A pallet stop is a steel blade that a small gearmotor lifts and lowers. This part links the motor's shaft to the blade.

- Half a turn must move the blade by 60 mm, and both ends must be dead centres.
- Motor shaft: 12 mm with a flat 5 mm from its centre, ending 26 mm in front of the mounting plate's face.
- The blade's near face is 29 mm in front of that plate. Its slot takes a bush 16 mm across and 10 long, on a shoulder screw with an M8 thread.
- Guides at both sides leave a swing radius of 40 mm round the shaft.
- The blade weighs about 5 kg. In a jam the motor gives 10 N m, with peaks of 20.
- Two serve each vehicle, 80 a year.

A stroke of 60 in half a turn asks for a throw of 30. With a swing of 40 allowed, the tip's radius can be 9 at most with a clearance of 1, and that still leaves 5 mm of steel round the M8 thread.

I mill it from C45 bar, 20 thick, and blacken it. The thickness fills the space up to 1 mm from the blade, which keeps the bush's overhang short, and gives the shaft 18 mm of bore. The hub has a radius of 16, so 10 mm of wall stands round the 12 mm bore, enough thread for an M6 set screw on the flat. Straight tangents join hub and tip.

Lifting takes only 50 N x 0.03 m = 1.5 N m. In a jam at mid-stroke the pin sees up to 20 / 0.03 = 670 N, which the arm bears easily; near the dead centres the force can be several times higher, which is to be tested. Whether the set screw holds the flat at 20 N m is to be tested.

CAD program (FreeCAD, mm):

```python
"""Stop crank.

The motor shaft's axis is z, which points to the blade; z = 0 is the crank's face toward the motor, 8 mm in front of the mounting plate's face.
"""

import math
import FreeCAD as App
import Part
from FreeCAD import Vector

THROW = 30
CRANK_T = 20
CRANK_R = 16
CRANK_TIP = 9
RIGHT = Vector(1, 0, 0)
UP = Vector(0, 0, 1)


def polar(radius, angle, centre=(0, 0)):
    return Vector(centre[0] + radius * math.cos(math.radians(angle)), centre[1] + radius * math.sin(math.radians(angle)), 0)


def drill(shape, points, way, diameter, depth):
    """Holes into the face that looks along way."""
    # each tool starts 1 mm outside the face
    holes = [Part.makeCylinder(diameter / 2, depth + 1, Vector(*point) + way, way * -1) for point in points]
    return shape.cut(holes)


def crank_outline():
    angle = math.degrees(math.asin((CRANK_R - CRANK_TIP) / THROW))
    right = polar(CRANK_R, angle)
    tip_right = polar(CRANK_TIP, angle, (0, THROW))
    tip_left = polar(CRANK_TIP, 180 - angle, (0, THROW))
    left = polar(CRANK_R, 180 - angle)
    outline = Part.Wire([
        Part.LineSegment(right, tip_right).toShape(),
        Part.Arc(tip_right, Vector(0, THROW + CRANK_TIP, 0), tip_left).toShape(),
        Part.LineSegment(tip_left, left).toShape(),
        Part.Arc(left, Vector(0, -CRANK_R, 0), right).toShape(),
    ])
    return Part.Face(outline)


crank = crank_outline().extrude(UP * CRANK_T)
crank = drill(crank, [(0, 0, CRANK_T)], UP, 12, CRANK_T)
crank = drill(crank, [(0, THROW, CRANK_T)], UP, 8, CRANK_T)
crank = drill(crank, [(CRANK_R, 0, CRANK_T / 2)], RIGHT, 6, CRANK_R)

result = crank
Part.show(result)
```
